The forearm carries a robot's wrist. The datum is the centre of its root face, with the forearm's axis square to that face.

- Root: mating face 136 mm across, spigot 86 mm in diameter and 10 mm long, eight M6 screws on a 102 mm circle coming from the root's side, one 5 mm dowel at 51 mm radius.
- Wrist joint: axis square to the forearm, 436 mm from the datum. The wrist's face lies 76 mm to one side. A sensor rim, 108 mm in diameter, seats 35 mm in from that face; its eight M5 screws on 96 mm go in from the far side.
- Also at the wrist joint: a 5 mm dowel in the sensor's rim at 48 mm radius; a stainless ring for the joint's seal, 176 mm across, 5 mm wide and 1 mm thick, bonded round a step on the barrel's end; and, behind the sensor's seat, an M5 standoff for the cable clip at 48 mm radius and an M4 earth screw at 50 mm, whose lug lies between two 3 mm pins.
- Inside, 86 mm from the datum, sits a ring-shaped circuit board, 78 mm across, on two M3 screws 50 mm apart. It must be changeable from outside.
- A 16 mm cable bundle runs through.
- Root loads: 250 N m bending, 433 N m peak twist.
- Light, IP67. 800 a year.

One hollow piece has to join a flange, a tube and a crosswise barrel, so it is a cored sand casting in A356, milled at its seats. The tube tapers from 136 mm at the root to 92 mm at the wrist with a 5 mm wall. Bending gives 250 N m / (π × 62² × 5 mm) = 4 MPa near the root, and the peak twist 433 N m / (2π × 62² × 5 mm) = 3.6 MPa of shear in the closed tube, so even with a window cut there, which raises both a few times over, strength is no worry.

The barrel is open at both ends. The sensor seats from the wrist's side, and its screws go in through a 116 mm mouth opposite, which six M4 threads let a cap close.

The board's window faces away from the wrist. It is only 102 × 34 mm, to keep the tube whole, so the 78 mm board slides in aslant and is then laid flat. It is carried by a 12 mm bar, cast lengthwise under the window, with its seats 33.5 mm below the hatch's face. An O-ring groove surrounds the window. The root flange is 12 mm thick and tapped through.

The part in build123d (millimetres):

```python
"""Forearm. The origin is on the elbow's axis, 254 mm above the centre of the root face; the forearm runs down along -Z, and the wrist's face lies toward +X."""

import math
from dataclasses import dataclass
from functools import cache
from build123d import *

class Sizes:
    """A set of named sizes."""

    def __init__(self, **named):
        self.__dict__.update(named)


FOREARM_LENGTH = 690
WRIST_OFFSET = 210  # from the forearm's axis to the hand's, which stands beside it
LIGHT_WALL = 5
LEAD = 0.6  # lead-in chamfers
SEAT_PILOT = 7
SEAM, TRACK = 2, 1  # between a housing and the link that turns on it; the stainless ring in it, on which the seal runs
TRACK_WIDTH, TRACK_PLAY = 5, 0.15  # the lip runs in its middle; glue line round the machined register that centres it
GROOVE_WIDTH = 2.8
GROOVE_DEPTH = 1.55
CLEAR = {3: 3.4, 4: 4.5, 5: 5.5, 6: 6.6, 8: 9, 12: 13.5, 16: 18}  # ISO 273
COARSE = {3: 0.5, 4: 0.7, 5: 0.8, 6: 1, 8: 1.25, 12: 1.75, 16: 2}  # ISO 261
PITCH = COARSE | {12: 1, 16: 1.5, 25: 1.5}  # from M12 up, the made pieces have fine panel threads
DRILL_POINT = math.tan(math.radians(20))
DOWEL = 5
DOWEL_OUT = 4
DOWEL_TIGHT = 0.02
DOWEL_PLAY = 0.03
EARTH, EARTH_ANGLE, EARTH_OUT = 4, 225, 2  # thread of the earth screws, and their place on and outside a link's bolt circle
LUG_PIN, LUG_PIN_OUT, LUG_PIN_AT = (3, 6), 2, [(3.5, 5.6), (3.5, -5.6)]  # two pins flank each earth lug and keep it from turning
MEDIUM = Sizes(
    name="Medium", unit="Medium", build="", size=40, ratio=120, rated=382, peak=802, grams=(5300, 1650, 750),
    flange=175, flange_thick=14, flange_bolts=(158, 12, 6, 25), body=140, nose=140, depth=36, out=38,
    output=118, output_bolts=(76, 12, 8, 20), output_pins=None, bore=46, shaft=55, input=64, input_end=44, input_bolts=(55, 6, 4, 16),
    module=1, teeth=(72, 30), face=12, floor=61, motor_face=71, adapter=126, adapter_bolts=(110, 4, 5, 35),
    motor="Medium", frame="Medium", watts=750, torque=2.39, brake=4, square=70, corner=92, motor_pilot=60, motor_bolts=(80, 4, 5, 16), motor_flange=8,
    motor_lengths=(94, 32, 22), motor_tail=(66, 50), motor_grams=(1550, 600, 600, 150), motor_shaft=16, key=(5, 3, 10), end_screw=(6, 12), washer=(20, 1.6),
    sensor=(48, 58, 72, 18), rim_bolts=(130, 12, 6, 25), link_floor=12, tube=(35, 29), ledge=20, clip=18, sleeve=(18, 28), sweep=30, side_step=0)
SMALL = Sizes(
    name="Small", unit="Small", build="", size=25, ratio=100, rated=87, peak=204, grams=(1430, 420, 200),
    flange=115, flange_thick=9, flange_bolts=(102, 8, 4, 16), body=90, nose=90, depth=27.5, out=21,
    output=76, output_bolts=(57, 8, 5, 16), output_pins=None, bore=29, shaft=35, input=42, input_end=34.5, input_bolts=(35.5, 6, 3, 16),
    module=1, teeth=(58, 30), face=12, floor=50.5, motor_face=60.5, adapter=90, adapter_bolts=(78, 4, 4, 35),
    motor="Wrist", frame="Small", watts=200, torque=0.64, brake=1.5, square=60, corner=80, motor_pilot=50, motor_bolts=(70, 4, 4, 16), motor_flange=7,
    motor_lengths=(54, 30, 22), motor_tail=(58, 48), motor_grams=(630, 220, 350, 100), motor_shaft=14, key=(4, 2.5, 10), end_screw=(5, 10), washer=(18, 1.6),
    sensor=(35, 42, 54, 14), rim_bolts=(96, 8, 5, 20), link_floor=10, tube=(28, 24), ledge=25, clip=22, sleeve=(15, 25), sweep=27, side_step=14)
ROLL_CLOCK = 15
SPOKE_CLEAR = 0.5
SEAT_RELIEF = 3
TUBE_BOLTS = (50, 2, 3, 12)
CLIPS = {18: Sizes(width=12, thick=0.8, liner=1.5, screw=5, hole=5.3, offset=15, run=7.5, arc=297, grams=(7.3, 1.9)),
         22: Sizes(width=12, thick=0.8, liner=1.5, screw=5, hole=5.3, offset=16, run=8.4, arc=301, grams=(8.2, 2.3))}
WRIST = Sizes(down=(89, 96, SMALL, 90), side=(88, 134, SMALL, 295), centre=(-2, 57), tilt=34, rim=113, blend=10, screws=6, first=180, screw=5, wall=LIGHT_WALL,
              bowl=[(70, 0, 104), (30, 0, 113), (0, 0, 113), (-20, 3, 110), (-45, 12, 101), (-75, 24, 80), (-100, 30, 45)])
MARK = (3, 16, 0.6)  # the zero marks: width, length, depth
WRIST_BARREL = Sizes(drive=SMALL, big=88, band=15, small=71, start=44, length=118, mouth=58, wall=LIGHT_WALL, pocket=[(80.5, 12), (72, 25)])
CAP_SCREWS = 6
CAP_SCREW_INSET = 7
CAP_CLEAR = 30
ROOT_END = 254  # the root face, from the elbow's axis
FOREARM_TUBE = [(-ROOT_END, 0, 68), (-400, 2, 62), (-560, 6, 53), (-FOREARM_LENGTH, 9, 46)]
ARM_BLEND = 14
ROOT_BOLTS = (102, 8, 6, 25)
ROOT_FLANGE = 12
ROOT_BORE = 43
ROOT_LAND = 57
HATCH = Sizes(at=(-66, 0, -340), tilt=2.6, length=132, width=64, land=15, inset=5.5, thick=3, columns=3)
HATCH_GROOVE = (109, 41, 11.5)  # the middle line of its O-ring: length, width, corner radius
BRIDGE = Sizes(span=118, depth=37.5, bar=12, bend=12, seat=33.5, spot=8)  # cast under the hatch, for the circuit board
PLATE_CORNER, WINDOW_CORNER = 9, 8
FLIP = Rot(180, 0, 0)


def polar(r, angle, z=0):
    return Vector(r * math.cos(math.radians(angle)), r * math.sin(math.radians(angle)), z)


def circle_of(bolts, first=0):
    return [tuple(polar(bolts[0] / 2, first + k * 360 / bolts[1]))[:2] for k in range(bolts[1])]


def turned(*outline):
    """A body of revolution about Z from (radius, z) corners; a third number rounds that corner."""
    with BuildPart() as body:
        with BuildSketch(Plane.XZ) as half:
            with BuildLine():
                Polyline(*dict.fromkeys(p[:2] for p in outline), close=True)
            make_face()
            for r, z, radius in (p for p in outline if len(p) == 3):
                fillet(half.vertices().sort_by_distance((r, z, 0))[0], radius)
        revolve(axis=Axis.Z)
    return body.part


def ring(inner, outer, low, high):
    return turned((inner, low), (outer, low), (outer, high), (inner, high))


def lofted(rows):
    """A smooth body along Z through circles (z, x of the centre, radius) or ellipses (with a second radius, along y)."""
    with BuildPart() as body:
        for z, x, *radii in rows:
            with BuildSketch(Plane((x, 0, z), x_dir=(1, 0, 0) if len(radii) == 1 else (0, 1, 0), z_dir=(0, 0, 1))):
                Circle(*radii) if len(radii) == 1 else Ellipse(radii[1], radii[0])
        loft()
    return body.part


def inside(rows, wall):
    """The rows of the room within a lofted wall."""
    pairs = [(rows[max(k - 1, 0)], rows[min(k + 1, len(rows) - 1)]) for k in range(len(rows))]
    return [(z, x, *[r - wall * math.hypot(1, (b[2] - a[2]) / (b[0] - a[0])) for r in radii]) for (z, x, *radii), (a, b) in zip(rows, pairs)]


def creases(part):
    """The edges at which two curved faces meet at an angle."""
    sides = {}
    for face in part.faces():
        for edge in face.edges() if face.geom_type != GeomType.PLANE else []:
            sides.setdefault(edge, []).append(face.normal_at(edge @ 0.5))
    return [edge for edge, normals in sides.items() if len(normals) == 2 and normals[0].get_angle(normals[1]) > 3]


@dataclass
class Holes:
    """A pattern of like holes, drilled down from the plane z = 0 of at."""
    at: Location
    points: list
    d: float
    depth: float
    kind: str = "drill"  # or "tap", "ream"
    blind: bool = False
    sink: tuple = None  # counterbore: diameter, depth
    above: float = 0  # metal that stands over the mouth
    cone: float = DRILL_POINT
    lead: float = 0  # chamfer at the mouth

    def places(self, lift=0):
        return [self.at * Pos(x, y, lift - (self.sink[1] if self.sink else 0)) for x, y in self.points]

    def threads(self):
        return [{"male": False, "d": self.d, "pitch": COARSE[self.d], "from": list(p.position), "to": list((p * Pos(0, 0, -self.depth)).position)} for p in self.places()]


def drill(*patterns):
    """Cuts hole patterns into the piece that is being built."""
    for h in patterns:
        r, top = h.d / 2, h.above
        outline = [(0, top), *([(h.sink[0] / 2, top), (h.sink[0] / 2, -h.sink[1]), (r, -h.sink[1])] if h.sink else [(r + h.lead, top), (r, top - h.lead)]), (r, -h.depth)]
        if h.kind == "tap" and h.blind:  # the tap drill goes three pitches deeper
            outline += [(r - PITCH[h.d] / 2, -h.depth), (r - PITCH[h.d] / 2, -h.depth - 3 * PITCH[h.d])]
        tool = turned(*outline, (0, outline[-1][1] - h.blind * outline[-1][0] * h.cone))
        add([h.at * Pos(x, y) * tool for x, y in h.points], mode=Mode.SUBTRACT)


def at_z(z, up=True):
    return Pos(0, 0, z) if up else Pos(0, 0, z) * FLIP


def dowel_socket(at, place):
    return Holes(at, [place], DOWEL + DOWEL_PLAY, DOWEL_OUT + 1, "ream", True, lead=LEAD)


def lug_pin_holes(lug, through=0):
    return Holes(lug, LUG_PIN_AT, LUG_PIN[0] - DOWEL_TIGHT, through or LUG_PIN[1] - LUG_PIN_OUT, "ream", not through)


def bore_mouth(r, z, way=1):
    """Corners of a room's chamfered mouth at z, going outward."""
    return [(r, z - way * LEAD), (r + LEAD, z), (r + LEAD, z + way)]


def side_seat(h):
    return Plane((-h.side[1], 0, 0), x_dir=(0, 0, 1), z_dir=(-1, 0, 0)).location


def zero_mark(neck, z=MARK[1] / 2):
    """The groove that lines up with a neck's zero pin when its axis stands at home: arm upright, forearm level, wrist straight."""
    r, _, _, angle = neck
    with BuildPart() as mark:
        with Locations(Rot(0, 0, angle) * Pos(r + 2 - MARK[2], 0, z)):
            Box(4, *MARK[:2])
    return mark.part


WRIST_END = Pos(WRIST_OFFSET, 0, -FOREARM_LENGTH) * side_seat(WRIST)
HATCH_SEAT = Pos(HATCH.at) * Rot(0, -90 - HATCH.tilt, 0)


def sensor_top(d):
    return d.out + d.sensor[3]


def floor_top(d):
    return sensor_top(d) + d.link_floor


def clip_angle(d):
    """Where the harness clip's standoff stands, between two of the link's bolts; the dowel lies opposite."""
    return math.degrees(math.asin(CLIPS[d.clip].offset / (d.rim_bolts[0] / 2))) if d.clip else ROLL_CLOCK


def register(r):
    """Corners of the step that centres the seal's track on a link of radius r. It is cut in one set-up with the sensor's seat"""
    boss, face = r - TRACK_WIDTH - TRACK_PLAY, SEAM - TRACK
    return [(boss - LEAD / 2, face), (boss, face + LEAD / 2), (boss, SEAM)]


def register_disc(r):
    return turned((0, SEAM - TRACK), *register(r), (0, SEAM))


def seat_opening(d):
    """A link bears on the sensor's rim alone: its floor is bored clear of spokes and gauges."""
    return d.sensor[1] + SPOKE_CLEAR


def sensor_seat(d, stock=0):
    """Corners of a link's room, from the sensor's pilot to the far side of the floor"""
    r, opening = d.sensor[2], seat_opening(d) - stock
    z, land = sensor_top(d) - stock, sensor_top(d) - SEAT_PILOT
    mouth = [(r - stock, land - SEAT_RELIEF)] if stock else [(r + SEAT_RELIEF, land), (r + LEAD, land), (r, land + LEAD)]
    return [(r + SEAT_RELIEF, land - SEAT_RELIEF), *mouth, (r - stock, z), (opening, z), (opening, floor_top(d) + stock)]


def floor_holes(d, end):
    """Bolts into the sensor, its dowel, the standoff of the harness clip, and the link's earth screw with its pins."""
    clocked, r = end * Rot(0, 0, clip_angle(d)), d.rim_bolts[0] / 2
    top, under = clocked * at_z(floor_top(d)), clocked * at_z(sensor_top(d), False)
    lug = top * Rot(0, 0, EARTH_ANGLE + 180) * Pos(-r - EARTH_OUT, 0)
    earth = [] if d is MEDIUM else [Holes(lug, [(0, 0)], EARTH, d.link_floor, "tap"), lug_pin_holes(lug, d.link_floor)]
    return [Holes(top, circle_of(d.rim_bolts, 180 / d.rim_bolts[1]), CLEAR[d.rim_bolts[2]], d.link_floor), dowel_socket(under, (-r, 0)),
            Holes(top, [(r, 0)], CLIPS[d.clip].screw, d.link_floor, "tap"), *earth]


def barrel(b):
    return Rot(0, 0, 180) * turned((0, -30), (b.big, -30), (b.big, b.band + 5, 16), (b.small, b.start - 5, 20), (b.small, b.length + 40), (0, b.length + 40))


def barrel_room(b, stock=0):
    d, wide, mouth = b.drive, b.small - b.wall, b.mouth - stock
    end = [(mouth, b.length + 1)] if stock else bore_mouth(mouth, b.length)
    return turned((0, 0), (b.pocket[0][0], 0), *b.pocket, *sensor_seat(d, stock), (b.mouth - 0.5, floor_top(d) + stock), (b.mouth - 0.5, floor_top(d) + 3),
                  (wide, floor_top(d) + 6), (wide, b.length - 20), (b.mouth, b.length - 14), (mouth, b.length - 14), *end, (0, b.length + 1))


def cap_screws(b):
    return circle_of((2 * (b.small - CAP_SCREW_INSET), CAP_SCREWS), 30)


def cap_threads(b, end):
    return Holes(end * at_z(b.length), cap_screws(b), 4, 9, "tap", True)


def barrel_walls(b):
    """What a tube's room leaves standing of a barrel: the sensor's end, and the rim for the cap."""
    top = floor_top(b.drive) + 8
    return [turned((0, -1), (b.big, -1), (b.big, b.band + 5), (b.small, b.start - 5), (b.small, top), (0, top)), ring(0, b.small + 2, b.length - 22, b.length + 9)]


def finish_barrel(b, end):
    """Faces and drills one barrel of the link that is being built."""
    add([end * ring(0, b.big + 20, -40, SEAM), end * ring(0, b.small + CAP_CLEAR, b.length, b.length + 50)], mode=Mode.SUBTRACT)
    add(end * register_disc(b.big))
    drill(*floor_holes(b.drive, end), cap_threads(b, end))


def plate_screws(p):
    """Screws along both long edges of a cover plate."""
    length, width = p.length - 2 * p.inset - 2, p.width - 2 * p.inset
    return [(length * (k / (p.columns - 1) - 0.5), y) for y in (width / 2, -width / 2) for k in range(p.columns)]


def window(p, low, high):
    with BuildPart() as opening:
        with BuildSketch(Plane.XY.offset(low)):
            RectangleRounded(p.length - 2 * p.land, p.width - 2 * p.land, WINDOW_CORNER)
        extrude(amount=high - low)
    return opening.part


@cache
def forearm_skin(stock=0):
    with BuildPart() as skin:
        add([lofted(FOREARM_TUBE), WRIST_END * barrel(WRIST_BARREL)])
        fillet(creases(skin.part), ARM_BLEND)
        with BuildSketch(Plane(HATCH_SEAT * at_z(stock, False))):
            RectangleRounded(HATCH.length, HATCH.width, PLATE_CORNER)
        extrude(amount=20 + stock, taper=-4)
    return skin.part


def board_bridge():
    """A round bar in the parting plane, from one end of the hatch's frame to the other."""
    x = BRIDGE.span / 2
    with BuildPart() as bridge:
        with BuildLine(Plane.XZ) as path:
            FilletPolyline((-x, 0), (-x, -BRIDGE.depth), (x, -BRIDGE.depth), (x, 0), radius=BRIDGE.bend)
        with BuildSketch():
            with Locations((-x, 0)):
                Circle(BRIDGE.bar / 2)
        sweep(path=path.line)
    return bridge.part


@cache
def forearm_room(stock=0):
    with BuildPart() as room:
        add(lofted(inside(FOREARM_TUBE, LIGHT_WALL)))
        add([WRIST_END * wall for wall in barrel_walls(WRIST_BARREL)], mode=Mode.SUBTRACT)
        add(WRIST_END * Rot(0, 0, 180) * barrel_room(WRIST_BARREL, stock))
        add(at_z(-ROOT_END) * turned((0, 1), (70, 1), (70, -ROOT_FLANGE - 6), (ROOT_LAND, -ROOT_FLANGE), (0, -ROOT_FLANGE)), mode=Mode.SUBTRACT)
        mouth = [(ROOT_BORE - stock, 1)] if stock else bore_mouth(ROOT_BORE, 0)
        add(at_z(-ROOT_END) * turned((0, -20), (ROOT_BORE - stock, -20), *mouth, (0, 1)))
        add(HATCH_SEAT * window(HATCH, -25, 1))
        add(HATCH_SEAT * board_bridge(), mode=Mode.SUBTRACT)
    return room.part


FOREARM_THREADS = Holes(at_z(-ROOT_END), circle_of(ROOT_BOLTS, 22.5), ROOT_BOLTS[2], ROOT_FLANGE, "tap")
FOREARM_DOWEL = dowel_socket(FOREARM_THREADS.at, (-ROOT_BOLTS[0] / 2, 0))
HATCH_THREADS = Holes(HATCH_SEAT, plate_screws(HATCH), 4, 7, "tap", True)
BRIDGE_TOP = BRIDGE.depth - BRIDGE.bar / 2
BRIDGE_THREADS = Holes(HATCH_SEAT * at_z(-BRIDGE_TOP), circle_of(TUBE_BOLTS), TUBE_BOLTS[2], BRIDGE.bar, "tap", sink=(BRIDGE.spot, BRIDGE.seat - BRIDGE_TOP), above=1)


def hatch_line(grow=0):
    length, width, corner = HATCH_GROOVE
    with BuildSketch() as line:
        RectangleRounded(length + 2 * grow, width + 2 * grow, corner + grow)
    return line.sketch


with BuildPart() as arm:
    add(forearm_skin())
    finish_barrel(WRIST_BARREL, WRIST_END)
    add(forearm_room(), mode=Mode.SUBTRACT)
    add(WRIST_END * zero_mark(WRIST.side), mode=Mode.SUBTRACT)
    with BuildSketch(Plane(HATCH_SEAT)):
        add(hatch_line(GROOVE_WIDTH / 2))
        add(hatch_line(-GROOVE_WIDTH / 2), mode=Mode.SUBTRACT)
    extrude(amount=-GROOVE_DEPTH, mode=Mode.SUBTRACT)
    drill(FOREARM_THREADS, FOREARM_DOWEL, HATCH_THREADS, BRIDGE_THREADS)

result = arm.part
```
